A small solenoid trips a circuit breaker from a distance. Design the frame that holds its coil, completes its magnetic circuit and stands on a steel shelf.

- Axis: level, running front to back, 35 mm above the shelf.
- Coil: bobbin 55 mm across and 56.6 mm long, with 0.2 mm of play at each end.
- Guide tube: 20 mm outside, a press fit through both ends of the frame. The shoulders of tube and fixed core bear on the frame's outer faces, 63 mm apart.
- Shelf: tapped M5 on the line under the axis, 10 mm ahead of the front outer face and 10 mm behind the rear one.
- Pull: up to 90 N on a plunger of 15.8 mm diameter.
- Room: 32 mm to the right of the axis, 57 mm to the left, 46 mm above it.
- Indoors, in still air. 600 a year.

One strip of mild steel can be both bracket and magnetic return path. It is laser-cut from 3 mm S235, folded four times into a hat shape and painted. At this volume that needs no press tool.

The sizes follow from the coil. Two 3 mm walls and the bobbin with its play make 63 mm outside, as the guide's shoulders need. The strip is 55 mm wide, as wide as the bobbin, and its top is 37 mm above the axis, which leaves 6.5 mm over the bobbin.

At 90 N the plunger carries about 1.07 T over 196 mm². The top of the frame has 55 x 3 = 165 mm², so it works at about 1.3 T and doesn't saturate.

Both walls have a 20 mm hole for the guide. Laser and folding can't hold a press fit in line across two bends, so these holes are cut at 19 mm and bored together to 20 H7 after folding and painting. The feet turn outward, so their screws can be reached with the coil in place. The front wall also has two 4 mm holes.

The part in CadQuery (millimetres):

```python
"""Shunt frame."""

import cadquery as cq

BOTH = (-1, 1)
ZERO = (0, 0)

CLEAR = {3: 3.4, 4: 4.5, 5: 5.5, 6: 6.6, 8: 9, 10: 11}  # ISO 273 medium
LOWER = 124
SHEET = 3
SHUNT = (-198, 159)
SHUNT_W = 55
SHUNT_Y = (27, 90)
SHUNT_TOP = 196
SHUNT_SCREWS, SHUNT_HOLE = (SHUNT_Y[0] - 10, SHUNT_Y[1] + 10), 22
SHUNT_SEAT = 20

depth, low, top = SHUNT_Y[1] - SHUNT_Y[0], LOWER + SHEET - SHUNT[1], SHUNT_TOP - SHUNT[1]

# The section of bent sheet, with sharp corners
near = [(depth + 17, low), (depth, low), (depth, top), (0, top), (0, low), (-17, low)]
far = [
    (-17, low - SHEET),
    (SHEET, low - SHEET),
    (SHEET, top - SHEET),
    (depth - SHEET, top - SHEET),
    (depth - SHEET, low - SHEET),
    (depth + 17, low - SHEET),
]
frame = cq.Workplane("YZ").polyline(near + far).close().extrude(SHUNT_W / 2, both=True)

# Bends: inside radius SHEET, outside radius 2 * SHEET
bends = cq.selectors.BoxSelector((-SHUNT_W, -1, low - 10), (SHUNT_W, depth + 1, top + 10))
frame = frame.edges("|X").edges(bends).edges("not (>Z or <Z)").fillet(SHEET)
frame = frame.edges("|X").edges(bends).edges(">Z or <Z").fillet(2 * SHEET)

# Guide tube's seat through both walls, and two 4 mm holes in the wall at y = 0
frame = (
    frame.copyWorkplane(cq.Workplane("XZ"))
    .pushPoints([ZERO])
    .hole(SHUNT_SEAT)
    .copyWorkplane(cq.Workplane("XZ"))
    .pushPoints([(s * SHUNT_HOLE, -s * SHUNT_HOLE) for s in BOTH])
    .hole(4, SHEET)
)

# Mounting screws in the feet
frame = (
    frame.copyWorkplane(cq.Workplane("XY", origin=(0, 0, low)))
    .pushPoints([(0, y - SHUNT_Y[0]) for y in SHUNT_SCREWS])
    .hole(CLEAR[5])
)

result = frame
```
